- Closes the rear of a small hydraulic gear pump; 30,000 a year.
- Datum: joint face z = 0, midway between the gear axes at (0, ±10.5); outlet toward +x, cover below.
- Body on the joint face: 62 x 73 mm, two flats, ends arched at R48.
- Four M8 screws at (±20.5, ±20.5) end at z = -16. Their nuts, 13 across flats and 6.8 high, bear on this cover. Each screw pulls 15.6 kN.
- Two 4 x 12 dowels at (-7, ±29), half their length in here, tight.
- Joint seal 1.85 high, squeezed 15 to 25%: loop 1.7 wide, outer edge 15.35 from the line between the axes; 3-shaped bead 1.9 wide with its backup strip, 7.6 round each axis, turning out to the loop at y = ±7.4, inlet side. The loop seals on the body, the 3 on a bearing block whose back stands at z = 0.06 in running. Outlet oil feeds both.
- Oil at 250 bar lifts the cover with up to 35 kN.
- Free depth behind the joint: 27 mm.

The cover has to stay flat under 35 kN while its corners carry the nuts. A solid back 16.5 mm thick does the first job. That is too thick to die-cast without pores, so it is forged in 6061-T6, with 3 degrees of draft.

At each corner a nook leaves a 7.5 mm lug. The nut sits on it, and nut and screw end both stay inside the back face. The nook's centre lies further out than the screw, so the nut's corners clear the wall, by 1.6 mm above the fillet. Its floor is milled flat and ends in a 2.29 mm fillet.

The seal grooves are 1.5 mm deep, which squeezes 1.85 mm of rubber by 19% on the body and, across the block's 0.06 mm gap, by 16% on the block. They are 2.7 mm wide, so the rubber has room to bulge. A 2.4 mm channel on the outlet side feeds oil into both. The dowel holes are reamed to 3.98 mm to grip the pins.

The part in build123d (millimetres):

```python
"""Rear cover."""

import math
from build123d import *

MODULE = 1.75
TEETH = 12
CENTRES = MODULE * TEETH
BODY_W = 62
BODY_H = 73
END_R = 48
CORNER_R = 3
SCREW_PITCH = 41
SCREW_HOLE = 8.5
DOWEL_DEPTH = 6.5
DOWEL_X, DOWEL_Y = -7, 29  # off the middle, so that the cover goes on one way only
DOWEL_PRESS_D = 3.98
DOWEL_DRILL = 3.8
DOWEL_DRILL_DEPTH = 7.5
DOWEL_MOUTH = 4.6
CHANNEL_W = 2.4
GLAND_R, GLAND_W, GLAND_DEPTH = 14, 2.7, 1.5
ZONE_IN, ZONE_TURN, ZONE_END = 7.6, 10.7, 180
ZONE_OUT = ZONE_IN + GLAND_W
DRAFT = 3
DIE_FILLET = 2.5
COVER_T, LUG_T, COVER_INSET, NOOK_R, NOOK_PITCH, NOOK_DRAFT = 16.5, 7.5, 1, 13.5, 46, 5
BACK_INSET = 5
SEAT_R, SEAT_DEPTH, SEAT_FILLET = 12.6, 1, 2.29  # milled seats for the nuts
BORES = [(0, CENTRES / 2), (0, -CENTRES / 2)]
SCREWS = [(i * SCREW_PITCH / 2, j * SCREW_PITCH / 2) for i, j in ((1, 1), (-1, 1), (-1, -1), (1, -1))]
NOOKS = [(x * NOOK_PITCH / SCREW_PITCH, y * NOOK_PITCH / SCREW_PITCH) for x, y in SCREWS]
DOWELS = [(DOWEL_X, DOWEL_Y), (DOWEL_X, -DOWEL_Y)]
FEED = [(GLAND_W / 2, 0), (GLAND_R, 0)]  # from the outlet into both seal grooves


def polar(r, degrees):
    return Vector(r, 0).rotate(Axis.Z, degrees)


def point(d):
    """Length of a 140 degree drill point."""
    return d / 2 * math.tan(math.radians(20))


def turned(profile):
    """A solid of revolution about Z from (radius, z) corners."""
    with BuildPart() as part:
        with BuildSketch(Plane.XZ):
            Polygon(*profile, align=None)
        revolve(axis=Axis.Z)
    return part.part


def drafted(sketch, start, end, angle):
    """The sketch carried from z = start to z = end, its walls leaning in by the angle."""
    with BuildPart() as part:
        extrude(sketch.moved(Pos(Z=start)), end - start, dir=(0, 0, 1))
        draft(part.faces().filter_by(Plane.XY, reverse=True), Plane((0, 0, start), z_dir=(0, 0, end - start)), angle)
    return part.part


def dowel_hole(d):
    """Countersunk and reamed from z = 0 down, over the drill's point."""
    r, drill, mouth = d / 2, DOWEL_DRILL / 2, DOWEL_MOUTH / 2
    return turned([(0, 0), (mouth, 0), (r, r - mouth), (r, -DOWEL_DEPTH), (drill, -DOWEL_DEPTH), (drill, -DOWEL_DRILL_DEPTH),
                   (0, -DOWEL_DRILL_DEPTH - point(DOWEL_DRILL))])


def outline(inset=0):
    """Two flats and two arched ends: the body's outline, drawn in by the inset."""
    with BuildSketch() as sketch:
        Rectangle(BODY_W - 2 * inset, 2 * BODY_H)
        for way in (1, -1):
            with Locations((0, way * (BODY_H / 2 - END_R))):
                Circle(END_R - inset, mode=Mode.INTERSECT)
        fillet(sketch.vertices(), CORNER_R)
    return sketch.sketch


def zone_line(r):
    """The 3 that runs at r round the outlet side of both bores and turns out to the loop at each end."""
    bore, turn = Vector(BORES[0]), ZONE_TURN - r
    dip = math.degrees(math.asin(CENTRES / 2 / ZONE_TURN))
    with BuildLine() as line:
        CenterArc(bore, r, -dip, dip + ZONE_END)
        knee = CenterArc(bore + polar(ZONE_TURN, ZONE_END), turn, ZONE_END + 180, -90)
        Line(knee @ 1, knee @ 1 + polar(GLAND_R - ZONE_TURN, ZONE_END))
        mirror(about=Plane.XZ)
        CenterArc(bore + polar(ZONE_TURN, -dip), turn, 180 - dip, 2 * dip)
    return line.wire()


def zone_band(inner, outer):
    lines = [zone_line(inner), zone_line(outer)]
    with BuildSketch() as band:
        with BuildLine():
            add(lines)
            for end in (0, 1):
                Line(*(sorted((line @ 0, line @ 1), key=lambda p: p.Y)[end] for line in lines))
        make_face()
    return band.sketch


def channel(points):
    with BuildSketch() as sketch:
        for ends in zip(points, points[1:]):
            SlotArc(Edge.make_line(*ends), CHANNEL_W)
    return sketch.sketch


def oval(r):
    return SlotCenterToCenter(CENTRES, 2 * r, rotation=90, mode=Mode.PRIVATE)


def seal_grooves():
    with BuildSketch() as sketch:
        add(oval(GLAND_R + GLAND_W / 2))
        add(oval(GLAND_R - GLAND_W / 2), mode=Mode.SUBTRACT)
        add([zone_band(ZONE_IN, ZONE_OUT), channel(FEED)])
    return sketch.sketch


def cover_blank():
    """The rear cover's forged form, below its joint face: a nook for each nut and a bevelled back."""
    with BuildPart() as nook:
        add(drafted(Face(Wire.make_circle(NOOK_R)), -COVER_T, -LUG_T - SEAT_DEPTH, NOOK_DRAFT))
        fillet(nook.edges().group_by(Axis.Z)[-1], DIE_FILLET)
    with BuildPart() as blank:
        add(drafted(outline(COVER_INSET), 0, -COVER_T, DRAFT))
        add(drafted(outline(BACK_INSET), -COVER_T, 0, -45), mode=Mode.INTERSECT)
        with Locations(NOOKS):
            add(nook.part, mode=Mode.SUBTRACT)
    return blank.part


with BuildPart() as seat:
    Cylinder(SEAT_R, COVER_T, align=(Align.CENTER, Align.CENTER, Align.MAX))
    fillet(seat.edges().group_by(Axis.Z)[-1], SEAT_FILLET)
with BuildPart() as cover:
    add(cover_blank())
    with Locations((0, 0, -LUG_T)), Locations(NOOKS):
        add(seat.part, mode=Mode.SUBTRACT)
    extrude(seal_grooves(), GLAND_DEPTH, dir=(0, 0, -1), mode=Mode.SUBTRACT)
    with Locations(SCREWS):
        Hole(SCREW_HOLE / 2)
    with Locations(DOWELS):
        add(dowel_hole(DOWEL_PRESS_D), mode=Mode.SUBTRACT)

result = cover.part
```
